The drawer carries a microplate under a reader's optics and out through its front, where a hand or robot lifts the plate off.

Datum: the plate's middle, at the top of the guide block.

- Plate: 127.76 x 85.48 mm, read from below as well; the outermost of its 96 wells 49.5 and 31.5 mm off centre.
- Guide block: M3 threads 3 mm deep, 8 mm to each side, 103.5 and 118.5 mm back. Its datum side, 121 mm back, lies against two 3 mm dowels in the drawer.
- Lead-screw nut: across, 136.5 mm back, 6 mm up; body 8.8 mm; M3 screws 7.5 mm to either side.
- Clamp lever: M3 pivot 30 mm right, 90 mm back. Its 7 mm roller, 4.3 to 7.3 mm up, presses the corner from 65 mm right, 44 mm back. Its 5 mm spring lies 12 mm right, 72 to 87 mm back, with its axis 9.55 mm up, and presses on the lever's tail, 6 mm deep.
- Case opening: 148 mm wide, from 2 mm below to 29 mm above.
- Shipping strip: M3 threads in the nose, 45 mm to each side, 4 mm up.
- Loads: 30 N down on a front corner; 25 N hand pull.
- 1,000 a year, wiped with ethanol.

A hand on the front corner decides the section, as the plate hangs ahead of its guide. I mill the drawer from aluminium 6061-T6 and anodise it black, because plates and wiping rub on it.

The nest is 128.4 x 86.2 mm with a 1 mm lead-in, and 7 mm corner reliefs let the plate's corners seat. A ledge 5 mm wide carries the plate; the opening inside it, 118.4 x 76.2 mm, leaves every well free from below. Notches in all four sides admit fingers or a gripper.

At 140 mm wide it passes the case opening with 4 mm on each side. The right side bar is weakest beside the roller's pocket, at 10.8 x 4 mm. If it takes the whole load, 30 N x 86 mm / 28.8 mm³ = 90 MPa, against a yield near 275 MPa.

Most of the drawer is 8 mm thick. The tail rises to 12 mm, because the nut needs a 9 mm bore. A loop on the nose, with a 20 x 10 mm opening, gives a finger hold.

The part in CadQuery (millimetres):

```python
"""Drawer."""

import cadquery as cq

PITCH = {2: 0.4, 2.5: 0.45, 3: 0.5, 4: 0.7}
CLEAR = {2: 2.4, 2.5: 2.9, 3: 3.4, 4: 4.5}
WIDTH = 320
LOCK_HOLES = [(-45, 67), (45, 67), (70, 86.5)]
CARRIAGE_Z = 53
RAIL_Y = 10.5
BLOCK_H = 10
BLOCK_HOLES = [(x, y) for x in (-8, 8) for y in (-7.5, 7.5)]
BLOCK_W = 20
X_SCREW = (36, 16)
NEST, LEDGE, LEAD_IN = (128.4, 86.2), 5, 1  # SBS nest
NEST_Z, RIM_Z, LUG_Z, REACH, TAIL, NOSE = 4, 8, 12, 100.5, 16, 51
PULL_W, PULL_L = 28, 12  # loop to draw the drawer out by hand
PIVOT = (30, 90)
SPRING_X = 12
SPRING_YS = (72, 87)
NUT_HOLES, SPOT_FACE = 7.5, 2.5  # the block's M3x8 screws end 0.5 off the floor of its holes


def span(size, middle=0):
    return middle - size / 2, middle + size / 2


def prism(points, z0, z1, r):
    """A polygon with rounded corners, extruded from z0 to z1."""
    outline = cq.Workplane("XY", origin=(0, 0, z0)).polyline(points).close()
    return outline.extrude(z1 - z0).edges("|Z").fillet(r)


def block(xs, ys, zs, r=0):
    size = [v[1] - v[0] for v in (xs, ys, zs)]
    body = cq.Workplane("XY").box(*size, centered=False).translate((xs[0], ys[0], zs[0]))
    return body.edges("|Z").fillet(r) if r else body


def holes(plane, d, depth, points):
    """Cutters that go down from the plane."""
    return plane.pushPoints(points).circle(d / 2).extrude(-depth)


def tapped(plane, d, depth, points):
    """Blind threads, drilled two pitches deeper."""
    drilled = holes(plane, d - PITCH[d], depth + 2 * PITCH[d], points)
    return holes(plane, d, depth, points).union(drilled)


X_NUT = (TAIL, REACH + X_SCREW[0], X_SCREW[1] - BLOCK_H)
BLOCK_FEET = [(x, REACH + RAIL_Y + y) for x, y in BLOCK_HOLES]
BLOCK_DOWELS = [(x, REACH + RAIL_Y + BLOCK_W / 2 + 1.5) for x in (-12.5, 12.5)]  # they lie on the block's datum side

(w, d), end, pull, tip = NEST, X_NUT[1] + 12.5, PULL_W / 2, -NOSE - PULL_L
front = [(-70, -NOSE), (-pull, -NOSE), (-pull, tip), (pull, tip), (pull, -NOSE), (70, -NOSE)]
back = [(70, 60), (38, 100), (TAIL, 100), (TAIL, end), (-TAIL, end), (-TAIL, 95), (-70, 55)]

rim = cq.Workplane("XY", origin=(0, 0, RIM_Z))
nose = cq.Workplane("XZ", origin=(0, -NOSE, 0))
nut = cq.Workplane("YZ", origin=X_NUT)

part = (
    prism(front + back, 0, LUG_Z, 3.5)
    .cut(block(span(WIDTH), (tip, X_NUT[1] - 11.5), (RIM_Z, LUG_Z)))
    .cut(block(span(w), span(d), (NEST_Z, RIM_Z)))
    .edges(
        cq.selectors.BoxSelector(
            (-w / 2 - 0.5, -d / 2 - 0.5, RIM_Z - 0.1),
            (w / 2 + 0.5, d / 2 + 0.5, RIM_Z + 0.1),
            boundingbox=True,
        )
    )
    .chamfer(LEAD_IN)
    .cut(holes(rim, 7, RIM_Z - NEST_Z, [(x, y) for x in span(w - 2) for y in span(d - 2)]))  # corner reliefs
    .cut(block(span(WIDTH), span(36), (NEST_Z, RIM_Z)))  # notches for fingers or a gripper
    .cut(block(span(50), (tip - 5, d / 2 + 9), (NEST_Z, RIM_Z), 3.5))
    .cut(block(span(PULL_W - 8), (tip + 3, 1 - NOSE), (0, NEST_Z), 3.5))
    .cut(block(span(w - 2 * LEDGE), span(d - 2 * LEDGE), (0, RIM_Z), 3.5))
    .cut(prism([(-50, 57), (-4, 57), (-4, 91)], 0, RIM_Z, 4))
    .cut(block((54, 80), (33, 54), (NEST_Z, RIM_Z), 3.5))  # room for the roller
    .cut(block(span(14, SPRING_X), (SPRING_YS[0], SPRING_YS[1] + 4), (RIM_Z - 1.2, RIM_Z), 3.5))
    .union(block(span(10, SPRING_X), (SPRING_YS[0] - 6, SPRING_YS[0]), (RIM_Z, LUG_Z), 1))  # the spring's seat
    # stops the lever when the nest is empty
    .union(block(span(10, SPRING_X), (SPRING_YS[1] + 7.2, SPRING_YS[1] + 12), (RIM_Z, LUG_Z), 1))
    .cut(holes(rim, 3, RIM_Z, [PIVOT] + BLOCK_DOWELS))
    .cut(tapped(nose, 3, 5, [(x, z - CARRIAGE_Z - BLOCK_H) for x, z in LOCK_HOLES[:2]]))
    .cut(holes(rim, CLEAR[3], RIM_Z, BLOCK_FEET))
    .cut(holes(rim, 6, SPOT_FACE, BLOCK_FEET))
    .cut(holes(nut, 9, 2 * TAIL, [(0, 0)]))
    .cut(tapped(nut, 3, 7, [(s * NUT_HOLES, 0) for s in (-1, 1)]))
)

result = part
```
